- Purpose: carries the rubber tyre that drives a trolley along a rail, and keeps it from sliding off toward the aisle.
- Datum: a shaft shoulder. From it the shaft runs 35.5 mm toward the spindles, 12 mm thick, with an M6 thread in its end and a 4 × 4 × 20 mm key, centred 12 mm from the shoulder.
- Tyre: 38 mm bore, 50 mm outside, 32 mm wide, starting 1 mm from the shoulder.
- The rail's spindle-side edge lies level with the end of the tyre.
- Fixed spindle bolsters pass 42.5 mm from the shoulder; nothing may reach them, the end screw included. Its head is 3.3 mm high, on an 18 × 1.6 mm washer.
- Load: up to 400 N on the tyre, and 8 N m when it slips.
- 200 a year.

Everything has to fit between the shoulder and the bolsters. The hub is 40 mm long: a 38 mm barrel for the glued tyre, then a flange 62 mm across and 7 mm thick that hangs 6 mm below the tread, beside the rail's edge.

On a flat end face, washer and screw head would reach 40 + 4.9 = 44.9 mm and hit the bolsters. So they sit in a recess 19 mm wide and 4 mm deep, and end at 40.9 mm, which leaves 1.6 mm. The recess floor lies 36 mm from the shoulder. The shaft ends 0.5 mm short of it, so the screw clamps the hub and not the shaft.

Aluminium 6061-T6 keeps it light and turns quickly. The key pushes with 8/0.006 = 1,330 N on about 24 mm² of the hub, or 56 MPa, which this alloy bears. The bore is reamed and the keyway broached right through.

The model, in FreeCAD:

```python
"""Drive hub."""

import FreeCAD as App
import Part
from FreeCAD import Vector

FLANGE_D = 62
MOTOR_SHAFT = 14
DRIVE_KEYS = [(4, 20, -157, 6), (5, 16, 63, MOTOR_SHAFT / 2)]  # DIN 6885, the hub's key and a pulley's on the same shaft: wide, long, middle as measured across the whole trolley, radius of the shaft; only the first width is used here
DRIVE_HUB = [(6, 0, -0.5), (19, 0, -0.5), (19, 33), (FLANGE_D / 2, 33, -1), (FLANGE_D / 2, 40, -1.5), (9.5, 40, -0.5), (9.5, 36), (6, 36, -0.5)]  # its screw is sunk, to pass the bolsters
HUB_KEYWAY = 7.8


def outline(corners):
    """A face in the XZ plane through corners (x, z) or (x, z, size); a negative size is a chamfer."""
    points = [Vector(c[0], 0, c[1]) for c in corners]
    ends = []
    for k, (p, corner) in enumerate(zip(points, corners)):
        if len(corner) < 3:
            ends.append(p)
            continue
        leg = -corner[2]
        back = (points[k - 1] - p).normalize()
        on = (points[(k + 1) % len(points)] - p).normalize()
        ends += [p + back * leg, p + on * leg]
    return Part.Face(Part.makePolygon(ends + ends[:1]))


def revolved(profile):
    """A profile of (radius, z) corners turned about z."""
    return outline(profile).revolve(Vector(0, 0, 0), Vector(0, 0, 1), 360)


hub = revolved(DRIVE_HUB)
key_width = DRIVE_KEYS[0][0]
hub = hub.cut(Part.makeBox(HUB_KEYWAY, key_width, 100, Vector(0, -key_width / 2, -50)))

result = hub
Part.show(result)
```
